A dicing saw's spindle is a ground cylinder of 70, fully round from 330 to 520 behind the blade's plane, and weighs under 16 kg. This piece holds one half of it against a vertical slide whose face is 50 to the right of the spindle's axis. The slide has M8 threads at 390 and 470 behind the blade, 45 above and below the axis. A separate clamp closes the other half with M8 screws at 362 and 498, also 45 above and below. At 430 the spindle has a 6 mm keyhole toward the slide, its floor 28 from the axis. The blade pushes with 10 N, and its height must not shift when the spindle is refitted. Dry side of the machine; 200 a year.

The blade sits 345 in front of the saddle, so a small tilt here grows there. Length helps: the saddle is 170 long, nearly all of the round part, and 110 high. It is milled from continuous-cast GJL-300, which is stable and damps well, and its half bore of 70 is honed with a dummy cap screwed on in the clamp's place, since a hone needs a closed bore.

Behind the bore 15 of iron remains. Four M8 screws hold the saddle to the slide, their heads sunk 24 into the parting face so that the clamp closes over them. The clamp's own threads lie outside them, near both ends.

Screws alone would let the saddle settle at a new angle each time. Two 6 mm dowels, 140 apart and reamed together with the slide, fix its level. A third hole, midway, takes the pin that keys the spindle against turning and sliding. The bore, the face against the slide and all holes stay bare, since paint under the screws would creep and tilt the saddle. The rest is painted.

The model, in FreeCAD:

```python
"""Spindle saddle."""

import FreeCAD as App
import Part
from FreeCAD import Vector

RIGHT = Vector(1, 0, 0)
BACK = Vector(0, 1, 0)
SIDES = (-1, 1)
SPINDLE_D = 70
END_Y = 540
HOLDER_YS, HOLDER_HALF = (345, 515), (50, 55)
DOWEL = (6, 20)
SADDLE_DOWEL_YS = (360, 500)

SADDLE_DOWELS = [Vector(HOLDER_HALF[0] - DOWEL[1] / 2, y, 0) for y in SADDLE_DOWEL_YS]
SPINDLE_KEY = Vector(HOLDER_HALF[0] - DOWEL[1] - 0.5, sum(HOLDER_YS) / 2, 0)

# M8 cap screws
HEAD_D = 13
PITCH = 1.25
CLEARANCE = 9
SCREW_D, SCREW_LENGTH = 8, 40
SADDLE_GRIP = 26

# Each place lies under a head
SADDLE_SCREWS = [Vector(HOLDER_HALF[0] - SADDLE_GRIP, y, s * 45) for y in (390, 470) for s in SIDES]
CLAMP_SCREWS = [Vector(-24, y, s * 45) for y in (362, 498) for s in SIDES]


def holes(points, way, d, depth):
    return [Part.makeCylinder(d / 2, depth, point, way) for point in points]


block = Part.makeBox(
    HOLDER_HALF[0], HOLDER_YS[1] - HOLDER_YS[0], 2 * HOLDER_HALF[1],
    Vector(0, HOLDER_YS[0], -HOLDER_HALF[1]),
)

cuts = holes([Vector(0, 0, 0)], BACK, SPINDLE_D, END_Y)

# Clearance holes, counterbored
cuts += holes(SADDLE_SCREWS, RIGHT, CLEARANCE, SADDLE_GRIP)
cuts += holes(SADDLE_SCREWS, -RIGHT, HEAD_D + 1, HOLDER_HALF[0])

# Tapped holes
cuts += holes(CLAMP_SCREWS, RIGHT, SCREW_D, SCREW_LENGTH + 3 * PITCH)

# Dowel and key holes, centred on their places
half = DOWEL[1] + 1
cuts += holes([place - RIGHT * half for place in [*SADDLE_DOWELS, SPINDLE_KEY]], RIGHT, DOWEL[0], 2 * half)

result = block.cut(cuts).removeSplitter()
Part.show(result)
```
